Each end of a robot's balancing cylinder swings on a spherical bearing, and something must keep that bearing from walking off its 40 mm pin. The bearing's inner ring is 28 mm wide and ends flush with the pin; its end face runs from 40 to 45 mm in diameter. The outer ring's face lies 3 mm further in, with an opening of 48 mm, and tilts slightly in use. Around all this is a 62 mm bore. The pin has an M12 thread in its end. The cylinder pulls with 26 kN across the pin; allow a tenth of that, 2.6 kN, along it. Two are used per robot, 2,000 a year, in a place that gets coolant spray.

A plain washer does this, provided its outside is right. At 46 mm it covers the inner ring's whole face, yet it stays inside the 48 mm opening of the outer ring, so that can tilt without touching it.

The usual M12 washers, 24 and 37 mm across, are too small to reach the ring at all. The extra-large one, 44 mm across, does reach it, but it is only 4 mm thick: the sum below would give about 207 MPa, near the yield of its soft steel. The load acts at about 42.5 mm diameter, while the screw's head holds at 18 mm. Treated as a simple strip round the head, 2.6 kN over that 12 mm lever bends a 6 mm disc with about 94 MPa. S355 carries this easily, and 6 mm also keeps the disc flat when the screw is tightened.

The hole is 13.5 mm, an ordinary clearance for M12, as nothing needs exact centring. I turn the part from bright bar: facing, drilling, chamfering both outer edges by 0.5 mm and parting off are all it needs. Tumbling removes the burrs, and zinc plating guards against the coolant.

CAD program (OpenSCAD, mm):

```openscad
// Pin retainer.

$fn = 96;

LEAD_IN = 0.5;
CLEAR = 13.5;  // M12
outside = 46;
length = 6;

module turned_section() {
    r = outside / 2;
    bore = CLEAR / 2;
    polygon([
        [bore, 0],
        [r - LEAD_IN, 0],
        [r, LEAD_IN],
        [r, length - LEAD_IN],
        [r - LEAD_IN, length],
        [bore, length]
    ]);
}

rotate_extrude() turned_section();
```
